This plate closes the underside of a spraying drone's tail and ties two arms to two rails. 600 a year; outdoors, washed daily.

Datum: x aft, y from the keel line, z up from the plate's underside.
- Rails, 30 mm wide at y ±135, lie on it and end at x 167. Leg feet below: M4 at x 126 and 160, y ±127 and ±143; 5 mm pins at x 143, same y.
- Arm saddles, 40 x 62 mm, stand on it at x 204.5, y ±140, turned 51° from the keel. From each centre: M4 at ±14 along, ±26.5 across; M4 at +5 (outward) and 5 mm pins at -5.
- 40 mm arm stubs lie in the saddles, axis at z -2.5, from 20 mm inboard; 50 mm thick beyond the saddle.
- Cross web: M4 at x 236, y ±20 and ±108.
- Cover: M3 threads facing fore and aft at x 160.5 and 245.5, y ±55, z 14.
- Battery tray corners, 3 mm radius, at x 157.5, y ±120.
- Leads pass at x 200, y 0, through a 44 mm grommet.
- Each arm pulls 3.2 kN along itself; yaw twists the frame.

The plate has to carry in-plane pulls and also offer upright faces for the cover. One laser-cut 5052 sheet does both, since this alloy bends without cracking at a 2.5 mm radius.

At 2.5 mm thick, two pins share an arm's 3.2 kN: 1,600 / (5 × 2.5) = 128 MPa of bearing pressure. The pin holes are drilled in a jig to fit; the screw holes are 4.5 mm clearance.

Four tabs, 16 mm wide and 20 mm high, bend up for the cover. Relief slots of 3 mm beside each keep the bend from tearing the plate. Each tab has a 4.2 mm hole for a clinched M3 nut.

The stubs sink through the sheet, so it has a 41 mm slot for each, widened outboard of the saddle.

Twisting load crowds into the necks where the plate runs onto the rails. Their inside corners are R10, which still leaves 0.8 mm to the tray. Besides the 44 mm lead hole there are two of 34 mm.

The model, in CadQuery:

```python
"""Rear lower plate."""

import math
import cadquery as cq

SIDES = (-1, 1)  # left, right
CLEAR = {3: 3.4, 4: 4.5, 5: 5.5, 6: 6.6}  # clearance holes, ISO 273
CLINCH_D = 4.2
RAIL_W = 30
RAIL_END = 167
RAIL_Y = 135
PLUG_L = 48
PLUG_X = RAIL_END - PLUG_L / 2
DOWEL_D = 5
DOWEL_Y = 8
SPREAD = 51  # of each arm from the keel line
REAR_HINGE = (241, 185)
TUBE_D = 40
STUB_BACK = -78
STUB_SHOULDER = -38
DECK_T, DECK_R = 2.5, 2.5
SADDLE_L = 40
SADDLE_W = 62
SADDLE_U = STUB_SHOULDER - SADDLE_L / 2
SADDLE_SCREWS = (14, 26.5)
LAND_SCREW = 5
REAR_NECK, REAR_NECK_R = [(169, 153), (163, 121)], 10  # the inside corners where a rear plate runs onto a rail, and their radius
REAR_DECK = [(242, 137), (193, 176), REAR_NECK[0], (135, 149), (135, 121), REAR_NECK[1]]
LEG_EAR = 119  # the lower plates run on under the rails to here
TAB_W, TAB_H, TAB_Y, TAB_HOLE, TAB_RELIEF, TAB_REACH = 16, 20, 55, 14, 3, 4
REAR_TABS = (160.5, 245.5)
REAR_WINDOWS = [(200, 0, 44)]
WEB_X = 236
WEB_SCREWS = (20, 108)
SLOT_R = 6  # at the end of a plate's slot for a stub
LEG_SCREW = (17, 8)


def sin(angle):
    return math.sin(math.radians(angle))


def cos(angle):
    return math.cos(math.radians(angle))


def mirrored(half):
    """A whole outline from its right half."""
    return half + [(x, -y) for x, y in reversed(half)]


def drills(plane, places, diameter):
    """Drills through the plate at each place on the plane."""
    return cq.Workplane(plane).pushPoints(places).circle(diameter / 2).extrude(DECK_T)


SADDLE_HOLES = [(SADDLE_U + a * SADDLE_SCREWS[0], b * SADDLE_SCREWS[1]) for a in SIDES for b in SIDES]
LAND_HOLES, SADDLE_DOWELS = ([(SADDLE_U + a * LAND_SCREW, b * SADDLE_SCREWS[1]) for b in SIDES] for a in (1, -1))

LEG_HOLES = [(PLUG_X + a * LEG_SCREW[0], s * RAIL_Y + b * LEG_SCREW[1]) for s in SIDES for a in SIDES for b in SIDES]
PLUG_DOWELS = [(PLUG_X, s * RAIL_Y + b * DOWEL_Y) for s in SIDES for b in SIDES]
WEB_HOLES = [(WEB_X, s * y) for s in SIDES for y in WEB_SCREWS]

holes = REAR_WINDOWS + [(204, s * 56, 34) for s in SIDES]

# the plate, with ears for the legs
plate = (
    cq.Workplane("XY")
    .polyline(mirrored(REAR_DECK))
    .close()
    .extrude(DECK_T)
    .edges("|Z")
    .filter(lambda e: (round(e.Center().x), round(abs(e.Center().y))) in REAR_NECK)
    .fillet(REAR_NECK_R)
)
ears = (
    cq.Workplane("XY")
    .pushPoints([(PLUG_X, s * RAIL_Y) for s in SIDES])
    .rect(2 * (PLUG_X - LEG_EAR), RAIL_W - 2)
    .extrude(DECK_T)
)
plate = plate.union(ears)

# slots for the stubs, and the saddles' holes beside them
for side in SIDES:
    # on the arm's axis beside the pin: +x outward
    hinge = cq.Plane(
        origin=(REAR_HINGE[0], side * REAR_HINGE[1], 0),
        xDir=(cos(SPREAD), side * sin(SPREAD), 0),
        normal=(0, 0, 1),
    )
    slot = (
        cq.Workplane(hinge)
        .center(STUB_BACK - SLOT_R, 0)
        .box(-STUB_BACK, TUBE_D + 1, DECK_T, centered=(False, True, False))
        .edges("|Z")
        .fillet(SLOT_R)
    )
    shoulder = (
        cq.Workplane(hinge)
        .center(STUB_SHOULDER - 0.5, 0)
        .box(-STUB_BACK, SADDLE_W + 10, DECK_T, centered=(False, True, False))
    )
    plate = (
        plate.cut(slot)
        .cut(shoulder)
        .cut(drills(hinge, SADDLE_HOLES + LAND_HOLES, CLEAR[4]))
        .cut(drills(hinge, SADDLE_DOWELS, DOWEL_D))
    )

plate = plate.cut(drills("XY", LEG_HOLES + WEB_HOLES, CLEAR[4])).cut(drills("XY", PLUG_DOWELS, DOWEL_D))
for x, y, d in holes:
    plate = plate.cut(drills("XY", [(x, y)], d))

# a tab that a cover is screwed to: the corner's outside lies at the origin, the foot runs to -x and the flange up
root = DECK_T + DECK_R + TAB_REACH
corner = DECK_R + DECK_T
tab = (
    cq.Workplane("XZ")
    .moveTo(0, corner)
    .lineTo(0, TAB_H)
    .lineTo(-DECK_T, TAB_H)
    .lineTo(-DECK_T, corner)
    .tangentArcPoint((-corner, DECK_T), relative=False)
    .lineTo(-root, DECK_T)
    .lineTo(-root, 0)
    .lineTo(-corner, 0)
    .tangentArcPoint((0, corner), relative=False)
    .close()
    .extrude(TAB_W / 2, both=True)
)
tab = tab.cut(cq.Workplane("YZ").center(0, TAB_HOLE).circle(CLINCH_D / 2).extrude(-(DECK_T + 1)))

reliefs = (
    cq.Workplane("XY")
    .pushPoints([(x, s * TAB_Y) for x in REAR_TABS for s in SIDES])
    .rect(2 * root, TAB_W + 2 * TAB_RELIEF)
    .extrude(DECK_T)
)
part = plate.cut(reliefs)
for x, way in zip(REAR_TABS, SIDES):
    for s in SIDES:
        part = part.union(tab.rotate((0, 0, 0), (0, 0, 1), 90 - 90 * way).translate((x, s * TAB_Y, 0)))

result = part
```
